- Encloses one side of a pasta cutter, leads the sheet down to the rollers, and holds the two side plates apart.
- Datum: centre of the plates' outline, X toward this cover, Y up. Plate outline 90 x 55 mm; stay inside it.
- Plates: inner faces 141 mm apart, 1.21 mm thick. Each has three slots, 6.4 x 1.5 mm, whose outer long sides lie 21.35 mm from (17.5, 0), at -30°, 25° and 70° from X.
- Roller: 17.8 mm across, axis at (8.5, 3.5). The nip is at X = 0, with a matching cover beyond it.
- Clamping force along the length: 1250 N.
- Sheets up to 2 mm thick are fed by hand from above. Crumbs must fall out below, and a brush must get in.
- Hands and dough touch the edges.
- Quantity: 60,000 a year.

This sheet is a strut as well as a guard, so its ends matter as much as its surface. One die notches both end faces 141 mm apart in polished 430 coil, and the section is then roll formed, the same all along.

At 0.46 mm thick, about 57 mm of edge bears on each plate once the tabs are taken off. That gives 1250 / 26 = 48 MPa. The 21.3 mm curve stiffens the thin sheet.

Three 6 mm tabs at each end reach 2.8 mm, through the plate, and their rounded corners lead them in. They sit 0.05 mm from the slots' outer sides.

The upper lip bends down at 50° and ends 8 mm from the nip's plane and 0.9 mm above the roller, forming half of a funnel. The lower edge stops on the slope at -60°, which leaves the underside open. Its 2 mm hem turns outward, so that the inside runs out smooth. Turned inward like the lip's, it would form a gutter 0.9 mm wide and 2.5 mm deep that faces up the slope and catches crumbs. It is pressed flat, to a gap of 0.1 mm, and because the hand can reach the strip's edge there, that edge is first rounded over its whole thickness, to 0.23 mm. The lip's hem hides its own edge, so neither hand nor dough meets a sharp one.

The model, in OpenSCAD:

```openscad
// Cover.

$fn = 180;
eps = 0.01;

WIDTH = 90;
HEIGHT = 55;
SPAN = 141;
NOSE_X = (WIDTH - HEIGHT) / 2; // centre of each half-round nose
COVER_R = 21.3;
COVER_FLAT = 0.8;
LIP_R = 6.5;
LIP_ANGLE = 50;
LIP_L = 5.4;
COVER_T = 0.46;
HEM_L = 2; // both long edges are hemmed
HEM_R = 2 * COVER_T;
FOOT_HEM_R = 0.05; // inside the lower hem, which is turned outward and pressed flat, so that it catches no crumbs
COVER_FROM = -60; // the lower edge ends on the slope, to let crumbs out and a brush in
TAB_W = 6;
TAB_L = 2.8;
TAB_R = 1.5;
TAB_ANGLES = [-30, 25, 70];
TAB_GAP = 0.05;
TAB_SLOT_W = 1.5;

function polar(start, length, angle) = start + length * [cos(angle), sin(angle)];

function arc(centre, r, start, end) =
    let (steps = ceil($fn * abs(end - start) / 360))
    [for (i = [0:steps]) polar(centre, r, start + (end - start) * i / steps)];

// the length between the plates, and tabs with rounded corners that lead them in
module tab() {
    translate([COVER_R + TAB_GAP - TAB_SLOT_W / 2, 0, 0])
        rotate([0, 90, 0])
            linear_extrude(2 * TAB_SLOT_W, center = true)
                offset(r = TAB_R)
                    offset(delta = -TAB_R)
                        square([SPAN + 2 * TAB_L, TAB_W], center = true);
}

module notched() {
    cube([WIDTH, HEIGHT, SPAN], center = true);
    for (angle = TAB_ANGLES)
        translate([NOSE_X, 0, 0])
            rotate([0, 0, angle])
                tab();
}

// centres of the sheet's bends
lip_to = 90 + LIP_ANGLE;
back = [NOSE_X, 0];
bend = [NOSE_X - COVER_FLAT, COVER_R - LIP_R];
lip_hem = polar(polar(bend, LIP_R - HEM_R, lip_to), LIP_L, lip_to + 90);
foot_hem = polar(polar(back, COVER_R + FOOT_HEM_R, COVER_FROM), COVER_FLAT, COVER_FROM - 90);

// centre, radius of the outer side (negative where the sheet bends outward), start and end angle, from the foot to the lip
bends = [
    [foot_hem, -FOOT_HEM_R, COVER_FROM + 180, COVER_FROM],
    [back, COVER_R, COVER_FROM, 90],
    [bend, LIP_R, 90, lip_to],
    [lip_hem, HEM_R, lip_to, lip_to + 180],
];

// centre of the rounded edge at the foot
foot_end = polar(
    polar(foot_hem, -FOOT_HEM_R - COVER_T / 2, COVER_FROM + 180),
    HEM_L - COVER_T / 2,
    COVER_FROM + 90
);

function lip_end(r) = polar(polar(lip_hem, r, lip_to + 180), HEM_L, lip_to + 270);

// outer side up to the lip, inner side back to the foot
module profile() {
    polygon([
        for (b = bends) each arc(b[0], b[1], b[2], b[3]),
        lip_end(HEM_R),
        lip_end(HEM_R - COVER_T),
        for (i = [len(bends) - 1:-1:0])
            let (b = bends[i])
            each arc(b[0], b[1] - COVER_T, b[3], b[2]),
        // the strip's edge at the foot is rounded over its whole thickness, for the hand
        each arc(foot_end, COVER_T / 2, COVER_FROM, COVER_FROM + 180),
    ]);
}

module cover() {
    intersection() {
        linear_extrude(SPAN + 2 * TAB_L + 2 * eps, center = true)
            profile();
        notched();
    }
}

cover();
```
